This shaft takes the hand's torque into a ring roller and carries the roll inside the ring. Datum: midway between the frame plates, plus towards the rolls; sizes in mm.

- Frame bushes, 18 bore: 25 to 34 on both sides.
- A swinging link between the plates, on two 18 mm bushes 15 long, with outer ends at ±24.8. Grit must be flushed out of them with grease, from the front.
- Roll, 18 bore, from 34.5 to 69; gear, 18 bore, from -34.5 to -62.5. Both have keyways for 6 x 6 x 25 keys and must be kept on.
- Crank sleeve, 16 bore, from -76 to -100, with a 6 mm cross hole at -87.

The bar presses the roll with 4.1 kN, centred at 56.5, while the shaft turns: a million turns. The crank may give 60 N m. All parts go on from the ends. Make 3,000 a year.

The roll overhangs, so bending decides the material. At the front bush the moment is 4.1 kN x 27.5 mm = 113 N m, or about 205 MPa in a 17.95 mm section with a 7 mm bore, and it reverses every turn. I choose 42CrMo4, turned, milled, cross-drilled and blackened.

One diameter, 17.95 mm, serves bushes, link, roll and gear, so everything slides on. The crank end steps down to 15.95 mm and has a 6 mm pin hole. Keyseats are 3.5 mm deep, and grooves for standard 18 mm circlips hold the roll and gear.

Grease enters an M8 x 1 port in the nose, runs down the 7 mm bore and leaves by a 2.5 mm hole at mid-span, between the link's bushes. That hole is the weak spot: I estimate 280 MPa at its edge against a fatigue limit near 320, so the shaft needs a life test.

The part in CadQuery (millimetres):

```python
"""Upper shaft."""

import cadquery as cq

PLATE_T = 8
GAP = 50
GEAR_W = 28
BORE = 18
PLAY = 0.05
END_FLOAT = 0.5
FLANGE_T = 1
NOSE = 3
CHAMFER = 0.5
KEY_W = 6
KEY_L = 25
KEYSEAT = 3.5
CLIP_D = 17
CLIP_GROOVE = 1.3
PORT, PORT_PITCH, PORT_DEPTH = 8, 1, 7  # M8 x 1 takes a grease gun's cone, or a DIN 71412 nipple
DUCT, DUCT_OUT, PIVOT_GREASE = PORT - PORT_PITCH, 2.5, 0
ROLL_L = 34.5
COVER_H = 41
END_D, END_L, CRANK_PIN, CRANK_PIN_AT, CRANK_PIN_ANGLE = 16, 22, 6, 11, 65
INSIDE = GAP / 2
OUTSIDE = INSIDE + PLATE_T
SEAT = OUTSIDE + FLANGE_T + END_FLOAT  # rolls begin here, and gears as far behind the middle
ROLL_END, GEAR_END = SEAT + ROLL_L, -SEAT - GEAR_W
FRONT_END, REAR_END = ROLL_END + NOSE, GEAR_END - NOSE
KEYS_AT = [SEAT + ROLL_L / 2, -SEAT - GEAR_W / 2]
COVER_BACK = -OUTSIDE - COVER_H
SLEEVE_AT = COVER_BACK - 2
CRANK_END = SLEEVE_AT - END_L

crank_end = (
    cq.Workplane("XY", origin=(0, 0, CRANK_END))
    .circle((END_D - PLAY) / 2)
    .extrude(REAR_END - CRANK_END)
    .edges("<Z")
    .chamfer(CHAMFER)
)
shaft = (
    cq.Workplane("XY", origin=(0, 0, REAR_END))
    .circle((BORE - PLAY) / 2)
    .extrude(FRONT_END - REAR_END)
    .edges("<Z or >Z")
    .chamfer(CHAMFER)  # leads into the bushes
    .union(crank_end)
    .faces(">Z")
    .workplane(origin=(0, 0, FRONT_END))
    .cboreHole(DUCT, PORT, PORT_DEPTH, FRONT_END - PIVOT_GREASE + DUCT_OUT)
)

for z in [ROLL_END, GEAR_END - CLIP_GROOVE]:
    groove = (
        cq.Workplane("XY", origin=(0, 0, z))
        .circle(BORE / 2)
        .circle(CLIP_D / 2)
        .extrude(CLIP_GROOVE)
    )
    shaft = shaft.cut(groove)

keyseats = (
    cq.Workplane("YZ", origin=(BORE / 2 - KEYSEAT, 0, 0))
    .pushPoints([(0, z) for z in KEYS_AT])
    .slot2D(KEY_L, KEY_W, 90)
    .extrude(KEYSEAT)
)
outlet = (
    cq.Workplane("YZ", origin=(0, 0, PIVOT_GREASE))
    .circle(DUCT_OUT / 2)
    .extrude(BORE / 2)
)
crank_pin = (
    cq.Workplane("YZ", origin=(0, 0, SLEEVE_AT - CRANK_PIN_AT))
    .circle(CRANK_PIN / 2)
    .extrude(END_D, both=True)
    .rotate((0, 0, 0), (0, 0, 1), CRANK_PIN_ANGLE)
)

result = shaft.cut(keyseats).cut(outlet).cut(crank_pin)
```
